High in a robot's forearm, a connector panel and the rim of a plastic cover need a support that reaches round a motor. From the elbow axis, with heights above the table: the frame has M4 threads at (-50,±13), 274 high; the motor fills x -30 to 30 up to 353; the panel's underside is at 419, held by M4 at x 16, 48 and 80, y ±32, and M3 at (31,±21). A conduit nut 44 across hangs under the panel on the axis, with sockets within y ±27 from x 40 forward. An M6 harness clamp at 388 and an M4 earth screw at 366 fix on the centre line behind the motor, where there is room back to x -58 at the foot and -43 under the panel. Panel, fittings and harness, about 1.5 kg, are thrown outward at 21 m/s². Make 3,000 a year.

The only way up is the gap behind the motor, so this is a Z in sheet: a foot at 274, a leg whose front face is 3 mm behind the motor, and a flat top that reaches forward under the panel. S235, 4 mm thick, is cut by laser and bent twice at 4 mm inside radius. The thickness also gives the panel's M4 screws a thread in the sheet itself.

The load is 1.5 × 21 = 32 N at 145 mm height, 4.6 N m at the foot. The leg is 36 mm wide there, with a section modulus of 96 mm³, so it sees about 48 MPa. S235 yields at 235 MPa, and the spare strength is welcome when someone tugs at the conduit.

The top widens to 73 mm. A 45 mm hole passes the conduit nut, and from x 38 forward it is a fork with a 54 mm gap for the sockets. The holes are drilled and tapped in a jig; the part is zinc plated, so the earth screw meets bare metal.

The model, in CadQuery:

```python
"""Panel bracket. Stands behind the J2 motor, and carries the user panel and the rim of the cover's window.."""

import cadquery as cq

CLEAR = {3: 3.4, 4: 4.5, 5: 5.5, 6: 6.6, 8: 9}
COVER_WALL = 3
PLINTH_TOP = 423.5
PLINTH_FRONT = 100
WINDOW_R = 27
PANEL_SCREWS = [(x, y) for x in (16, 48, 80) for y in (32, -32)]
BRACKET_SEAT = 274
BRACKET_SCREWS = [(-50, 13), (-50, -13)]
PANEL_T = 1.5
PANEL_TOP = PLINTH_TOP - COVER_WALL  # the panel lies under the rim of the cover's window
PANEL_SEAT, PANEL_FIXINGS = PANEL_TOP - PANEL_T, [(31, 21), (31, -21)]
BRACKET_T, BEND_R, BRACKET_HEEL, BRACKET_LEG_X, BRACKET_TIP, BRACKET_NECK, BRACKET_HALF = 4, 4, -57, -37, 88, 18, 36.5
BRACKET_EYE, BRACKET_FORK, BRACKET_EARTH_Z = 45, 38, 366
CLAMP_Z = 388
CLAMP_SCREW = 6


def bracket_plan(height):
    side = [(BRACKET_HEEL, BRACKET_NECK), (BRACKET_LEG_X + BRACKET_T + BEND_R + 2, BRACKET_NECK), (-18, 28), (8, BRACKET_HALF), (BRACKET_TIP, BRACKET_HALF)]
    base = cq.Workplane("XY", origin=(0, 0, BRACKET_SEAT))
    plan = base.polyline([(x, -y) for x, y in side] + side[::-1]).close().extrude(height)
    eye = base.circle(BRACKET_EYE / 2).extrude(height)
    fork = (
        base.center(BRACKET_FORK + PLINTH_FRONT / 2, 0)
        .rect(PLINTH_FRONT, 2 * WINDOW_R)
        .extrude(height)
        .edges("|Z")
        .fillet(4)
    )
    return plan.cut(eye).cut(fork)


t, top, leg = BRACKET_T, PANEL_SEAT, BRACKET_LEG_X
bracket = (
    cq.Workplane("XZ")
    .polyline([(BRACKET_HEEL, BRACKET_SEAT), (leg + t, BRACKET_SEAT), (leg + t, top - t), (BRACKET_TIP, top - t), (BRACKET_TIP, top), (leg, top), (leg, BRACKET_SEAT + t), (BRACKET_HEEL, BRACKET_SEAT + t)])
    .close()
    .extrude(BRACKET_HALF + 1, both=True)
)
for outside, inside in (((leg + t, BRACKET_SEAT), (leg, BRACKET_SEAT + t)), ((leg, top), (leg + t, top - t))):
    for (x, z), r in ((outside, BEND_R + t), (inside, BEND_R)):
        bracket = bracket.edges(cq.selectors.NearestToPointSelector((x, 0, z))).fillet(r)

bracket = bracket.intersect(bracket_plan(top - BRACKET_SEAT))

panel_face = cq.Workplane("XY", origin=(0, 0, top))
seat_face = cq.Workplane("XY", origin=(0, 0, BRACKET_SEAT + t))
leg_face = cq.Workplane("YZ", origin=(leg + t, 0, 0))
bracket = bracket.copyWorkplane(panel_face).pushPoints(PANEL_SCREWS).hole(4, t)
bracket = bracket.copyWorkplane(panel_face).pushPoints(PANEL_FIXINGS).hole(3, t)
bracket = bracket.copyWorkplane(seat_face).pushPoints(BRACKET_SCREWS).hole(CLEAR[4], t)
for z, d in ((BRACKET_EARTH_Z, 4), (CLAMP_Z, CLEAR[CLAMP_SCREW])):  # M4 for the earth lead; the harness clamp's screw
    bracket = bracket.copyWorkplane(leg_face).pushPoints([(0, z)]).hole(d, t)

result = bracket
```
